Needed: 300 a year of the hollow pivot on the undriven side of a tilting drum, which also lets a 19 mm cable bundle in its 0.6 mm sleeve into the drum. Distances run outward from the drum's middle. The drum's cheek ends at 210, with a 36 bore, six M6 threads on a 57 circle (first at 0 degrees) and a 5 mm dowel on the same circle at 90 degrees. A lip seal for a 45 shaft lies at 233 to 241, a 40 x 62 x 12 ball bearing at 243 to 255 behind a 1 mm shim, and a stop arm with a 35 bore at 278 to 290, held by three radial M6 screws at 107.5, 197.5 and 287.5 degrees. It carries 250 N, and 150 N m when the arm meets its stop, in a place where wash water reaches the seal.

Every seat is round and on one axis, so I turn it from 304 bar, which doesn't rust under the seal lip. It is 87 long. A 35.96 pilot centres it in the cheek, and a 70 x 8 flange takes the six screws and the dowel. Then the diameters only step down: 45 for the seal, 40.01 for the bearing, 34.97 for the stop arm. Bearing and arm both go on from outside: the bearing is pressed on, 0.01 tight, and the arm slides, 0.03 loose. The shoulder at 242 leaves the 1 mm for the shim.

The bore is 22, which passes the sleeved bundle. At the 35 end that leaves a wall of 6.5, enough to tap M6 straight through. The stop's 150 N m twists this section to 150,000 x 17.5 / 124,000 = 21 MPa. The three screws share it at 17.5 radius, 2.9 kN each, or 142 MPa of shear. They are the most loaded pieces here, so they should be of strength class 70 or better.

The model, in FreeCAD:

```python
"""Idle trunnion."""

import math
import FreeCAD as App
import Part
from FreeCAD import Vector

LEAD_IN = 0.5
CLEAR = {3: 3.4, 4: 4.5, 5: 5.5, 6: 6.6, 8: 9}
TILT_MOST = 215  # from mouth-up, forward
X, Y, Z = Vector(1, 0, 0), Vector(0, 1, 0), Vector(0, 0, 1)


def aim(point, way):
    """A place whose z axis points along way."""
    return App.Placement(point, App.Rotation(Z, way))


def turn(angle):
    return App.Placement(Vector(), App.Rotation(Z, angle))


def circle_of(count, radius, z=0, first=0):
    return [turn(first + 360 * k / count) * aim(Vector(radius, 0, z), Z) for k in range(count)]


def holes(places, d, depth=8):
    """Plain holes under the heads of screws at these places."""
    hole = Part.makeCylinder(d / 2, depth + 1, Vector(0, 0, -depth))
    return [hole.transformed(place.toMatrix()) for place in places]


def revolved(corners):
    points = [Vector(r, 0, z) for r, z in corners]
    profile = Part.Face(Part.makePolygon(points + points[:1]))
    return profile.revolve(Vector(), Z, 360)


def contour(steps, inside=False):
    """Radius and z along a stepped shaft or bore [z, (d, z), (d, z), ...], with a lead-in on each outer corner."""
    sign = -1 if inside else 1
    points, start, rows = [], steps[0], steps[1:]
    for k, (d, end) in enumerate(rows):
        proud = [j < 0 or j == len(rows) or sign * (d - rows[j][0]) >= 2 * LEAD_IN for j in (k - 1, k + 1)]
        r, eased = d / 2, d / 2 - sign * LEAD_IN
        points += [(eased, start), (r, start + LEAD_IN)] if proud[0] else [(r, start)]
        points += [(r, end - LEAD_IN), (eased, end)] if proud[1] else [(r, end)]
        start = end
    return [p for k, p in enumerate(points) if k == 0 or math.dist(p, points[k - 1]) > 1e-6]


def turned(outside, bore):
    return revolved(contour(outside) + contour(bore, True)[::-1])


CHEEK_Z = (190, 210)
TILT_BEARING_Z = 243
TILT_SHIM = (40.1, 46, 1)  # a pack on each side, 0 to 2, takes up the welded width and leaves 0.1 of end play
PILOT_D, IDLE_BORE = 36, 22
TRUNNION = [204, (PILOT_D - 0.04, CHEEK_Z[1]), (70, 218), (45, TILT_BEARING_Z - TILT_SHIM[2])]
IDLE_TRUNNION = [*TRUNNION, (40.01, 278), (34.97, 291)]
TRUNNION_SCREWS, TRUNNION_DOWEL = circle_of(6, 28.5, 218), aim(Vector(0, 28.5, 218), Z)
STOP_ARM_Z = (278, 290)
STOP_ARM_FLAT = 27.5
STOP_ARM_SCREWS = [aim(way * STOP_ARM_FLAT + Z * (sum(STOP_ARM_Z) / 2), way) for way in (Y, -Y, -X)]
STOP_ARM = turn(270 + TILT_MOST / 2)


def cable_bore(steps):
    return [steps[0], (IDLE_BORE, steps[-1][1])]


def trunnion(steps):
    body = turned(steps, cable_bore(steps))
    return body.cut(holes(TRUNNION_SCREWS, CLEAR[6]) + holes([TRUNNION_DOWEL], 5.1))


part = trunnion(IDLE_TRUNNION)
part = part.cut(holes([STOP_ARM * screw for screw in STOP_ARM_SCREWS], 6, 20))

result = part
Part.show(result)
```
